Two equal levers, side by side, turn the inner jaw of an excavator's grapple. They take the cylinder's push and pass it on to the tines and, through a link, to the other jaw.

Positions from the jaw's pin, x forward and y up, in mm, with the round member that passes through the lever there:

- Jaw's pin (0, 0): sleeve of 54.0.
- Cylinder's pin (-10, 120): boss of 57.15.
- Link's pin (32, -66): boss of 57.15.
- Jaw's cross tubes (-50, -94) and (-160, -190): 41.3.

The levers are 47 mm apart inside, with cylinder and link between them. The cylinder pushes 69 kN. If the other jaw alone is blocked, the link carries 117 kN. Both loads are shared by the pair. The jaw swings through 52° among stones and scrap. 600 a year.

Five members have to keep their places to each other, and all loads lie in one plane. One plate with five holes does it, laser-cut in a single setting.

The link decides the material. Half of 117 kN goes through one lever, and a 39 mm radius leaves about 10 mm beside the link's hole: 58.5 kN / (20.5 × 9.5 mm²) = 300 MPa. Structural steel would be near its limit of 355, so I take 9.5 mm wear steel of 450 HB, which also stands up to the scrap.

The outline wraps the cylinder's and link's holes at 39 mm and the far tube's at 32 mm. A large 80 mm radius fills the inner corner near the pin, where the lever bends. Between the jaw's and the link's holes 17 mm of plate is left.

Each hole is 0.4 mm larger than its tube, so tubes and bosses slide in and are welded round.

The model, in build123d:

```python
"""Jaw lever. The jaw's pin lies at (75, -578), with x forward and y up."""

import cmath
import math
from build123d import *

T10 = 9.53
SLIP = 0.4  # play of a boss or tube in the plate that it is welded into
EYE = {30: 50.8, 35: 57.15, 50: 76.2}  # stock tube, by pin
SLEEVE = {30: 53.975, 35: 63.5, 50: 88.9}  # stock tube
INNER_HUB = complex(75, -578)
JAW_ROD = complex(65, -458)
INNER_TIMING = complex(107, -644)
JAW_TUBE = 41.275
INNER_TUBES = [(25, -672), (-85, -768)]


def xy(point):
    return (point.real, point.imag)


def boss(centre, radius):
    """A corner of an outline that runs round this centre."""
    return (*(centre if isinstance(centre, tuple) else xy(complex(centre))), 0, radius)


def outline(*corners):
    """A face through corners (x, y), rounded corners (x, y, radius) and, counter-clockwise, bosses."""
    nodes = [(complex(*c[:2]), *(*c[2:], 0, 0)[:2]) for c in corners]
    ways = [cmath.rect(1, cmath.phase(b - a) - math.asin((rb - ra) / abs(b - a))) for (a, _, ra), (b, _, rb) in zip(nodes, nodes[1:] + nodes[:1])]
    turns = []
    for (centre, rounding, radius), before, after in zip(nodes, ways[-1:] + ways, ways):
        back = rounding * math.tan(abs(cmath.phase(after / before)) / 2)
        turns.append((centre - (1j * radius + back) * before, before, centre - (1j * radius - back) * after))
    edges = []
    for (start, way, end), (following, _, _) in zip(turns, turns[1:] + turns[:1]):
        if abs(end - start) > 1e-6:
            edges.append(Edge.make_tangent_arc(xy(start), xy(way), xy(end)))
        if abs(following - end) > 1e-6:
            edges.append(Edge.make_line(xy(end), xy(following)))
    return Face(Wire(edges))


def holes(diameter, *centres):
    """Takes round holes out of the open sketch."""
    with Locations(*[c if isinstance(c, tuple) else xy(complex(c)) for c in centres]):
        Circle(diameter / 2, mode=Mode.SUBTRACT)


with BuildPart() as part:
    with BuildSketch():
        add(outline(boss(JAW_ROD, 39), (28, -590, 80), boss(INNER_TUBES[1], 32), boss(INNER_TIMING, 39)))
        holes(SLEEVE[30] + SLIP, INNER_HUB)
        holes(EYE[35] + SLIP, JAW_ROD, INNER_TIMING)
        holes(JAW_TUBE + SLIP, *INNER_TUBES)
    extrude(amount=T10)

result = part.part
```
